- Job: the gripping face of a milling fixture. It presses a thin channel strip sideways against a fixed waist with 218 N.
- Datum: z 0 is the rail that carries the bar; y from the fixture's centreline; x from mid-length; mm, bar closed.
- Strip: 272.5 long, y 9 to 14.4, z 0.5 to 11.5, 1.8 walls, open toward the bar. The cutter works on its top.
- Tabs in the strip's notches: x ±104.5, 7.5 wide, y 12.8 to 14.4, up to z 9.
- Rail: M4 screws from below at y 18.2, x ±20.9, ±62.7 and ±104.5; a wall at y 22.
- Fixed fences: x ±125 to ±131, y 14.55 to 17, up to z 4.5.
- Fixed heads at x ±137.25. Waist, fences and heads are one nest: it is lowered in from above while the bar is open, then clamped down.
- Cutting can lift the strip with 300 N.
- Opens 4 mm. Coolant. 200 a year.

Friction from 218 N can't hold a 300 N lift, so the bar needs a positive hook. A tongue stands out 1.6 mm into the channel, 0.05 mm above the lower flange. It is 5.15 mm high at its root, so the lift hardly stresses it.

The face below the tongue is set back 0.03 mm, so the bar grips the top flange first, near the cutter. The tongue is interrupted by 8 mm gaps for the tabs and stops at x ±124. Beyond that the bar's underside rises to z 5 and passes over the fences.

At 11 mm high the bar stays 0.5 mm below the strip's top. It is 7.6 mm wide and fills the space up to the rail's wall. Six blind M4 threads keep the top closed.

I mill it from pre-hardened 42CrMo4, gripping face last, so no heat treatment can warp it. Nickel keeps coolant off.

CAD program (build123d, mm):

```python
"""Bar."""

from build123d import *

PITCH = {2.5: 0.45, 3: 0.5, 4: 0.7, 5: 0.8, 8: 1.25, 10: 1.5}  # ISO 261
TAP_DRILL = {2.5: 2.05, 3: 2.5, 4: 3.3, 5: 4.2, 8: 6.8, 10: 8.5}
RUN = 0.05
BREAK = 0.4
LEAD = 0.5
HALF_L = 200
EAR_X = 125
FENCE_H = 4
STRIP_WALL = 1.8
STRIP_PLAY = 0.25
BAR_HALF, BAR_IN, BAR_OUT, BAR_H, BAR_BEVEL = 136.25, 14.4, 22, 11, 0.7
BAR_Y = (BAR_IN + BAR_OUT) / 2
LIP_DROP = 0.5
TAB_X, TAB_W, TAB_OUT, TAB_BEVEL = 104.5, 7.5, 1.6, 0.8
TONGUE_IN, TONGUE_HALF, TONGUE_TOP = BAR_IN - TAB_OUT, EAR_X - 1, 7.5  # enters the strip's channel and locks its lower flange down
TONGUE_Z = LIP_DROP + STRIP_WALL + RUN
BAR_SET, BAR_END_Z = 0.03, FENCE_H + 2 * LIP_DROP  # the face is set back under the tongue, so that the top flange is gripped first; the ends pass over the fences
BAR_SCREWS = [TAB_X * k / 5 for k in (-5, -3, -1, 1, 3, 5)]
BAR_THREAD = 7
UP = (0, 0, 1)
BOTH = (-1, 1)
BASE = (Align.CENTER, Align.CENTER, Align.MIN)


def drilled(points, into, d, depth, lead=0):
    """Holes that start at the points and run along `into`, with a 45 degree lead-in."""
    with Locations(*[Plane(p, z_dir=into) for p in points]):
        Cylinder(d / 2, depth, align=BASE, mode=Mode.SUBTRACT)
        if lead:
            Cone(d / 2 + lead, d / 2, lead, align=BASE, mode=Mode.SUBTRACT)


def pilot_depth(size, depth):
    return depth + 2 * PITCH[size]


def tapped(points, into, size, depth):
    """Blind threads over a deeper pilot hole."""
    drilled(points, into, size, depth)
    drilled(points, into, TAP_DRILL[size], pilot_depth(size, depth))


def rounded(corners):
    """A polygon from (x, y, radius) corners."""
    with BuildSketch() as sketch:
        with BuildLine():
            Polyline(*[c[:2] for c in corners], close=True)
        make_face()
        for x, y, radius in corners:
            if radius:
                fillet(sketch.vertices().sort_by_distance((x, y, 0))[0], radius)
    face = sketch.sketch.face()
    return face if face.normal_at().Z > 0 else -face


def oblong(x0, x1, y0, y1, radius=0):
    return rounded([(x0, y0, radius), (x1, y0, radius), (x1, y1, radius), (x0, y1, radius)])


def prism(face, z0, z1, mode=Mode.ADD):
    extrude(Pos(0, 0, z0) * face, z1 - z0, dir=UP, mode=mode)


def block(x0, x1, y0, y1, z0, z1, mode=Mode.ADD):
    prism(oblong(x0, x1, y0, y1), z0, z1, mode)


def bevel(plane, u, v, along_u, along_v, half=HALF_L):
    """Takes a 45 degree strip off the straight edge that passes through (u, v) of the plane."""
    extrude(plane * rounded([(u, v, 0), (u + along_u, v, 0), (u, v + along_v, 0)]), half, both=True, mode=Mode.SUBTRACT)


TONGUE_GAPS = [(s * TAB_X - TAB_W / 2 - STRIP_PLAY, s * TAB_X + TAB_W / 2 + STRIP_PLAY) for s in BOTH]

with BuildPart() as bar:
    block(-BAR_HALF, BAR_HALF, BAR_IN, BAR_OUT, 0, BAR_H)
    chamfer(bar.edges().group_by(Axis.Z)[-1].sort_by(Axis.Y)[1:], BAR_BEVEL)  # at the ends it leads the nest's heads in
    bevel(Plane.YZ, BAR_IN, BAR_H, BREAK, -BREAK)
    block(-BAR_HALF, BAR_HALF, BAR_IN, BAR_IN + BAR_SET, 0, TONGUE_Z, Mode.SUBTRACT)
    block(-TONGUE_HALF, TONGUE_HALF, TONGUE_IN, BAR_IN, TONGUE_Z, TONGUE_TOP)
    bevel(Plane.YZ, TONGUE_IN, TONGUE_Z, LEAD, LEAD)
    bevel(Plane.YZ, TONGUE_IN, TONGUE_TOP, TAB_BEVEL, -TAB_BEVEL)
    for s, gap in zip(BOTH, TONGUE_GAPS):
        block(*gap, TONGUE_IN, BAR_IN, 0, BAR_H, Mode.SUBTRACT)
        block(s * TONGUE_HALF, s * BAR_HALF, BAR_IN, BAR_OUT, 0, BAR_END_Z, Mode.SUBTRACT)
    tapped([(x, BAR_Y, 0) for x in BAR_SCREWS], UP, 4, BAR_THREAD)

result = bar.part
```
